- Job: carries a wiper motor's bracket on its cab bolt and keeps the motor's hum out of the cab.
- Bracket: 2.5 mm sheet with a 22 mm hole. At two of the three places the hole is open to the sheet's edge through an 18 mm throat, and the piece slides in sideways.
- Bolt spacer through the middle: 16 mm outside diameter, with a 25 mm flange on the bolt-head side. From flange to cab face is 12 mm.
- The sheet must touch neither spacer nor cab.
- Load: motor vibration all the time; about 0.7 kN sideways when the drive stalls.
- Rain, salt and ozone, -30 to +70 °C.
- 90,000 a year, three to a drive.

The sheet has to float, so rubber must lie on both its faces and inside its hole. EPDM stands weather and ozone. It is compression moulded, with a split ring in the mould to form the groove.

The groove is 22 mm in diameter and 2.5 mm wide, to fit the sheet. Each lip is 5.5 mm high. Together they are 11 mm, and the spacer leaves 9.5, so they are squeezed by 14% and cannot rattle. The cab-side lip is 29 mm across. The other is 27 mm and tapers to a rounded end, which helps it through the closed hole.

The bore is 15.2 mm, so it grips the 16 mm spacer until the bolt is in. In a stall, 0.7 kN on 22 x 2.5 mm of sheet edge is 13 MPa. That is hard on rubber, though brief, and has to be tested.

CAD program (FreeCAD, mm):

```python
"""Grommet."""

import FreeCAD as App
import Part
from FreeCAD import Vector

BRACKET_T = 2.5
MOUNT_HOLE = 22
GROMMET_D, GROMMET_LIP, GROMMET_GRIP = 29, 5.5, 0.8
SPACER_D = 16

bore, groove, rim, top = (SPACER_D - GROMMET_GRIP) / 2, MOUNT_HOLE / 2, GROMMET_D / 2, BRACKET_T + GROMMET_LIP

# A half section of (radius, z), turned about z.
profile = [
    (bore, -GROMMET_LIP),
    (rim - 2, -GROMMET_LIP),
    (rim - 1, 0),
    (groove, 0),
    (groove, BRACKET_T),
    (rim, BRACKET_T),
    (rim, top),
    (bore, top),
]

points = [Vector(r, 0, z) for r, z in profile]
section = Part.Face(Part.makePolygon(points + points[:1]))
body = section.revolve(Vector(0, 0, 0), Vector(0, 0, 1), 360)

# The outer edges of the two end faces.
end_edges = [
    e
    for e in body.Edges
    if isinstance(e.Curve, Part.Circle)
    and e.Curve.Radius > groove
    and round(e.Curve.Center.z, 4) in (-GROMMET_LIP, top)
]
result = body.makeFillet(2, end_edges)

Part.show(result)
```
